Where the telescoping leg of a crane clamp stands on its gripping bar, a cheek on each side stiffens the joint and serves as the leg's upper stop. Depths count from the post's outer face, heights from the bar's top. The leg spans depths from 10.9 to 105.9 mm, and a 6.35 mm plate closes the front, from 0. The bar and a plate before it offer a footing up to 111 mm deep, but for a groove from 22 to 40 mm, where the bar's edge is rounded. With the leg latched fully up, the post's end hangs over the cheek, from 112 mm high at the front to 92 mm at the leg's back; 5 mm must stay free there. The post's side plate is 3.42 mm thick and starts 1.5 mm off the leg's side. Each leg takes 21 kN of grip and 6 kN of load. Yearly need: 320.

The stop comes first: the cheek must lie under the whole thickness of the post's side plate. That plate ends 4.9 mm off the leg's side, so 9.53 mm S355 plate, welded flat to the leg, covers it with room for play. The top edge slants with the post's end, 5 mm below it, from 107 mm high at the front to 87 mm at the leg's back. When the clamp is set down hard, the two edges meet along their length and not at a corner.

At the foot the cheek runs from 6.35 mm, behind the front plate, to 70 mm deep. There it stands on the bar and ties it to the leg's side against the grip. The groove before the bar is filled with weld and ground flush first, or 17 of the foot's 64 mm would hang free. An arc of 36 mm radius joins this foot to the ear above. The piece is laser-cut and tumbled, and fits either side of the leg.

CAD program (OpenSCAD, mm):

```openscad
// Shoe cheek. Its slanted top is the stop against the post's end.

$fn = 96;

T6 = 6.35;
T10 = 9.53;
T13 = 12.7;
POST_D = 120;
SOLE_T = T13;
FRONT_T = T10;
POST_MID = (FRONT_T + POST_D - SOLE_T) / 2;
MOUTH_Z = -1040;  // the post's lower end, at the outer face
MOUTH = 11;
LEG_D = 95;
SLEEVE_TOP = -1153;
SHOE_D = 70;
SHOE_EAR_R = 36;
DEPTH_OVER = 5;  // stays free under the post's end with the leg latched fully up

function mouth_z(depth) = MOUTH_Z - depth * tan(MOUTH);
function shoe_z(depth) = mouth_z(depth) - DEPTH_OVER - SLEEVE_TOP;

LEG_BACK = POST_MID + LEG_D / 2;
SHOE_TOP = shoe_z(T6);
SHOE_EAR = shoe_z(LEG_BACK);

// points of the hollow arc from b back to a, bulging to the left of a->b
function hollow(a, b, r) =
    let (
        d = b - a,
        mid = atan2(d.y, d.x) + 90,
        half = asin(norm(d) / 2 / r),
        c = a - r * [cos(mid + half), sin(mid + half)],
        n = ceil($fn * half / 180)
    )
    [for (i = [0:n]) let (t = mid - half + 2 * half * i / n) c + r * [cos(t), sin(t)]];

module cheek() {
    linear_extrude(T10)
        polygon(concat(
            [[SHOE_D, 0], [T6, 0], [T6, SHOE_TOP], [LEG_BACK, SHOE_EAR]],
            hollow([SHOE_D, SHOE_EAR - T6 - SHOE_EAR_R], [LEG_BACK, SHOE_EAR - T6], SHOE_EAR_R)
        ));
}

cheek();
```
